On a spraying drone an 8 mm liquid hose runs beneath each front arm, and one clip keeps it there. The arm is a 40 mm carbon tube, and the hose's axis must lie 30 mm below the tube's. The clip goes on from the open end of the tube before the motor is fitted. It must not creep along or turn under vibration, nor mark the carbon or choke the hose. The load is only the hose with its liquid and an occasional snag. Spray chemicals and sun reach it. The order is for 4,000 a year.

A slit band grips the tube, a closed eye below it carries the hose, and a single M3 screw does all the clamping. The band has a 1.9 mm wall and is 7 mm wide. It is moulded in unfilled PA6, which bends without cracking and has no glass to scratch the carbon.

The bore is 40.25 mm with chamfered mouths, so it slides along the tube. Closing that play takes 3.14 x 0.25 = 0.8 mm out of the circumference, and the slit is 2.5 mm wide, so 1.7 mm of it is left when the band is tight. The hose sits in an 8.4 mm eye on an uncut web, where the screw cannot crush it, and is threaded through before it is connected.

The slit and its ears stand a quarter turn round the tube from the hose. With the slit through the hose's hole and the screw beyond it, the jaws would meet the hose once they had closed 8.4 - 8 = 0.4 mm, half of what the tube needs; then they would pivot on it, and the clip could creep and turn on the arm. The screw stands 26 mm from the tube's axis, just far enough out for its head and nut to clear the band. Each ear is 2.75 mm thick, so ears and slit make 8 mm, and an M3 x 12 has 4 mm left for its lock nut. All of this is one flat outline, so the mould parts across the middle and needs a slide only for the screw hole.

The part in build123d (millimetres):

```python
"""Hose clip. The tube's axis is z, +x points down to the hose, and the ears stand out along +y."""

import math
from build123d import *

SIDES = (1, -1)
SLIP, LEAD_IN = 0.25, 0.8  # the play of a tube in its socket before that is pinched, and the chamfer at the mouth
CLEAR = {3: 3.4, 4: 4.5, 5: 5.5, 6: 6.6}  # ISO 273 clearance holes
SLIT, EAR = 2.5, 2.75  # the slit's width, and the thickness of the ear on each side of it
ARM_D = 40
HOSE_D = 8
HOSE_DROP = 30
HOSE_SCREW = 26  # from the tube's axis


def slope(angle):
    return math.tan(math.radians(angle))


def rect(x0, x1, y0, y1):
    return [(x0, y0), (x1, y0), (x1, y1), (x0, y1)]


def post(at, d, z0, z1, draft=0, on=Plane.XY):
    """A round boss or hole of diameter d at z0, narrowing by the draft toward z1."""
    base, length = Plane(on.from_local_coords((*at, z0)), x_dir=on.x_dir, z_dir=on.z_dir * (z1 - z0)), abs(z1 - z0)
    return Solid.make_cone(d / 2, d / 2 - length * slope(draft), length, base) if draft else Solid.make_cylinder(d / 2, length, base)


def turned(profile, on=Plane.XY):
    """The profile (radius, z) revolved about the plane's z."""
    face = Face(Wire.make_polygon([on.from_local_coords((r, 0, z)) for r, z in profile]))
    return Solid.revolve(face, 360, Axis(on.origin, on.z_dir))


ALONG_X = Plane.YZ  # sketch (y, z), drawn along +x


def tube_seat(d, stop, mouth, on=Plane.XY, beyond=1):
    """The seat for a tube of diameter d, from its stop out through a chamfered mouth."""
    r, s = (d + SLIP) / 2, math.copysign(1, mouth - stop)
    return turned([(0, stop), (r, stop), (r, mouth - s * LEAD_IN), (r + LEAD_IN, mouth), (r + LEAD_IN, mouth + s * beyond), (0, mouth + s * beyond)], on)


def cut(*shapes):
    add(list(shapes), mode=Mode.SUBTRACT)


bore = ARM_D
reach = HOSE_DROP

with BuildPart() as clip:
    with BuildSketch():
        Circle(bore / 2 + 2)
        with Locations((reach, 0)):
            Circle(HOSE_D / 2 + 2.2)
        Polygon(*rect(0, reach, -3.5, 3.5), align=None)  # the hose's web, which stays uncut
        Polygon(*rect(-SLIT / 2 - EAR, SLIT / 2 + EAR, 0, HOSE_SCREW + 3.5), align=None)
        with Locations((reach, 0)):
            Circle(HOSE_D / 2 + 0.2, mode=Mode.SUBTRACT)
        Polygon(*rect(-SLIT / 2, SLIT / 2, 0, HOSE_SCREW + 4.5), align=None, mode=Mode.SUBTRACT)
    extrude(amount=3.5, both=True)
    cut(*[tube_seat(bore, 0, s * 3.5) for s in SIDES], post((HOSE_SCREW, 0), CLEAR[3], -5, 5, on=ALONG_X))

result = clip.part
```
